- Closes a 50 mm air cylinder at up to 8 bar, guides its 16 mm rod and carries three cranks. Datum: underside, z = 0; the piston stops against it with up to 1,571 N.
- Housing: bore 50 mm up to z = 2.4, 52 mm from z = 4.2; seat at z = 14 in a 67 mm recess.
- Cranks at 60°, 180°, 300°: 8 mm thick, hub 11.5 mm, pivot at radius 21.5, z = 21, on tangential 5 × 20 mm dowels. Up to 2.5 kN on one pivot. The pins go in with a hand press.
- Guide block above: seat at z = 26, 29.9 mm pilot hanging 2.5 mm lower.
- Six M4 screws pass on a 59 mm circle, 22° each side of each crank; a 3 mm pin at 14°.
- Spring tabs of a plastic ring, 6 mm wide, press on z = 17 at 0°, 120°, 240°, in to radius 23.6.
- Seals: rod 16 × 22 × 4, O-ring 48 × 2.
- 3,000 a year.

Spigot, rod bore and seal grooves must share one axis, so they are turned in one chucking from 6061-T6 bar. Hard anodising gives the rod a hard surface to run on.

The spigot is 51.9 mm where it seats and 49 mm over its lowest 4 mm, which stands clear in the narrower bore. A 66.8 mm flange takes the clamping.

Three bays milled down to z = 17 give the spring tabs their floor and leave three arms, each 36 mm wide. The arms' flanks are square to the pins, so the far one can lie flat on the press's anvil. Each pin enters through a 5.2 mm guide and grips in a 4.98 mm hole. The shoulder behind it is too small to stop it: (4.98 − 4.8) / 2 = 0.09 mm wide, it meets only the pin's chamfer, and its 1.4 mm² of aluminium yields at about 0.4 kN, less than the press fit itself takes. So the pins are pressed in with a stepped punch, with a nose 4.9 mm thick and 8 mm long under a 7.5 mm collar; the collar stops on the near flank, where its 18 mm² around the guide's mouth bears 4.9 kN, and leaves the pin centred. It holds 5.8 mm on each side of the crank: 2,515 / (2 × 5.8 × 5) = 43 MPa on the aluminium.

The slits are 8.4 mm wide. Their floors lie 0.25 mm under the hubs, so a crank laid in is nearly in line with its pin.

The model, in CadQuery:

```python
"""Cylinder cover, underside at z = 0. floor_z, deck_z, band_z, bay_z, pivot_z, cover_z and carrier_z count from the housing's underside, 40 mm lower."""

import math
import cadquery as cq

piston_stroke = 7.5
jaw_angles = (60, 180, 300)
sector_angles = tuple(a - 60 for a in jaw_angles)
edge = 0.3
lead_in = 0.5
drill_point = 140
housing_d, housing_h = 70, 56.3
band_gap = 0.2  # the band is the plastic ring; it floats on its spring tabs, this far above the housing
band_z = housing_h + band_gap
register_d, register_depth = 67, 2.3  # the housing's recess, which takes the cover's flange
deck_z = housing_h - register_depth
floor_z = 14
cover_seat_d = 52
ream_stock = 0.2
screw_pcd = 59
screw_clear_d = 4.5
screw_aside = 22
screw_angles = tuple(a + side * screw_aside for a in jaw_angles for side in (-1, 1))  # one on each side of each crank
locator_aside = 14
locator_angle = sector_angles[0] + locator_aside  # in one of the cover's bays, beside the band's tab
locator_hole_d = 3.1
press = 0.02  # under a dowel's size, reamed
pivot_r = 21.5
pivot_z = 61
lever_t = 8
hub_d = 11.5
pivot_d, pivot_l = 5, 20
slit_w = lever_t + 0.4
piston_h = 18.5
rod_d = 16
spigot_play = 0.1  # hard anodising takes up 0.05
cover_z, carrier_z = floor_z + piston_h + piston_stroke, 66
cover_deck, cover_h = deck_z - cover_z, carrier_z - cover_z
cover_d, cover_flange_d = cover_seat_d - spigot_play, register_d - 0.2
cover_nose_d, cover_nose_h = 49, 4  # stands in the top of the bore, clear of its ramp
cover_slit_z = pivot_z - hub_d / 2 - 0.25 - cover_z  # a lever laid on this floor is within its pin's lead-in
arm_w, bay_z, bay_r = 36, band_z + 0.5, 8.5  # the arms' flanks are square to the pins, for the press's anvil
pivot_way_d = 5.2
pilot_d = 30
cover_groove_d = 48.9
cover_groove_w = 2.7
cover_groove_z = 6
rod_seal_od = 22
rod_gland_w = 4.5
rod_gland_z = 3.5


def polar(r, angle, z=0):
    return (r * math.cos(math.radians(angle)), r * math.sin(math.radians(angle)), z)


def turned(*points):
    """A solid of revolution about z, from (radius, z) corners."""
    return cq.Workplane("XZ").polyline(points).close().revolve(360, (0, 0, 0), (0, 1, 0))


def point_l(d, point=drill_point):
    return d / 2 / math.tan(math.radians(point / 2))


def drilled_hole(d, depth):
    return turned((0, 0), (d / 2 + edge, 0), (d / 2, edge), (d / 2, depth), (0, depth + point_l(d)))


def blind_hole(d, length, drill_d, depth):
    """The room of a tapped or reamed hole along +z, with its pilot and the drill's point."""
    return turned((0, 0), (d / 2, 0), (d / 2, length), (drill_d / 2, length), (drill_d / 2, depth), (0, depth + point_l(drill_d)))


r, nose, flange, pilot, bore = cover_d / 2, cover_nose_d / 2, cover_flange_d / 2, pilot_d / 2, rod_d / 2
bay = (
    cq.Workplane("XY")
    .polyline([(0, 0), polar(flange, -60), polar(flange, 60)])
    .close()
    .extrude(cover_h)
    .edges("|Z")
    .edges("<X")
    .fillet(bay_r)
    .translate((arm_w / 2 / math.sin(math.radians(60)), 0, bay_z - cover_z))
)
cover = turned(
    (bore + edge, 0), (nose - lead_in, 0), (nose, lead_in), (nose, cover_nose_h), (r - lead_in, cover_nose_h), (r, cover_nose_h + lead_in),
    (r, cover_deck), (flange - lead_in, cover_deck), (flange, cover_deck + lead_in), (flange, cover_h - lead_in), (flange - lead_in, cover_h),
    (pilot + lead_in, cover_h), (pilot, cover_h - lead_in), (pilot, cover_deck),
    (bore + lead_in, cover_deck), (bore, cover_deck - lead_in), (bore, edge),
)
groove = cq.Workplane("XY", origin=(0, 0, cover_groove_z)).circle(cover_d).circle(cover_groove_d / 2).extrude(cover_groove_w)
gland = cq.Workplane("XY", origin=(0, 0, rod_gland_z)).circle(rod_seal_od / 2).extrude(rod_gland_w)
cover = cover.cut(groove).cut(gland)

# Bays between the arms, and holes for the body screws and the locating pin
for a in sector_angles:
    cover = cover.cut(bay.rotate((0, 0, 0), (0, 0, 1), a))
screw_holes = (
    cq.Workplane("XY")
    .pushPoints([polar(screw_pcd / 2, a) for a in screw_angles])
    .circle(screw_clear_d / 2)
    .extrude(cover_h)
)
cover = cover.cut(screw_holes)
cover = cover.cut(drilled_hole(locator_hole_d, cover_h).translate(polar(screw_pcd / 2, locator_angle, cover_deck)))

# A slit for each lever, crossed by its pivot pin's hole: a guide in front, as deep as the stepped punch's nose is long, and a way for a pin punch behind
# The punch's collar sets the pin's depth; the step behind the pin is too small to stop it
flank = [(slit_w / 2, cover_slit_z), (slit_w / 2, cover_h - lead_in), (slit_w / 2 + lead_in, cover_h)]
slit = cq.Workplane("YZ").polyline(flank + [(-y, z) for y, z in flank[::-1]]).close().extrude(housing_d / 2)
pivot_hole = (
    drilled_hole(pivot_way_d, (arm_w - pivot_l) / 2)
    .union(blind_hole(pivot_d - press, (arm_w + pivot_l) / 2, pivot_d - ream_stock, arm_w))
    .rotate((0, 0, 0), (1, 0, 0), 90)
    .translate((pivot_r, arm_w / 2, pivot_z - cover_z))
)
for a in jaw_angles:
    cover = cover.cut(slit.rotate((0, 0, 0), (0, 0, 1), a)).cut(pivot_hole.rotate((0, 0, 0), (0, 0, 1), a))

result = cover
```
